- The upright of a moving gantry is a hollow steel box; this piece is its rear wall.
- Datum: z = 0 on the shelf at the upright's foot.
- Side walls: 127 mm apart, face to face. A head plate closes the top at z = 383.2.
- The box is 247 mm deep from front to rear at its foot, about 189 at z = 236 and 152 at the top.
- Two motor cables, 10 and 7 mm thick, must pass through at z = 216 and 255, about 11 mm outboard of the middle. A rubber grommet must protect them from the edge.
- Load: in an emergency stop 5.3 kN acts fore and aft, 517 mm above the foot.
- 80 a year.

In an emergency stop this wall is one flange of the upright, in plain tension or compression. A flat 6.35 mm mild steel plate, 127 x 383.2, fills the space and is welded along its edges to the side walls.

One 70 mm hole at z = 236, midway between the two cables, passes both with space for the grommet. It is also the weakest place. The stop's moment there is 5.3 kN x 281 mm, which over about 183 mm between the box's front and rear walls gives 8.1 kN. The 57 mm of plate left beside the hole carries that at 22 MPa, even without help from the side walls.

The plate is laser-cut with its hole, so nothing is left to drill. It is coated with the finished upright.

The part in CadQuery (millimetres):

```python
"""Rear web."""

import cadquery as cq

PLATE_6 = 6.35
PLATE_16 = 15.88
RACK_H = 22
PINION_R = 31.83
SERVO_L = 170
ANGLE_RISE = 170
X_PAD_Z = (478, 605)
GANTRY = (295, 0, 1035)
FOOT_Z = (-585, -415)
UPRIGHT_TOP = -2 * PLATE_16
WEB_W = 127
X_PINION = (315, X_PAD_Z[1] - RACK_H - PINION_R - GANTRY[2])
UPRIGHT_HOLE = 70

MOTOR_LEAD_Z = X_PINION[1] + ANGLE_RISE + SERVO_L - 35


def make_rear_web():
    return (
        cq.Workplane("YZ")
        .rect(WEB_W, UPRIGHT_TOP - FOOT_Z[1], centered=(True, False))
        .moveTo(0, MOTOR_LEAD_Z - FOOT_Z[1])
        .circle(UPRIGHT_HOLE / 2)  # motor leads
        .extrude(-PLATE_6)
    )


result = make_rear_web()
```
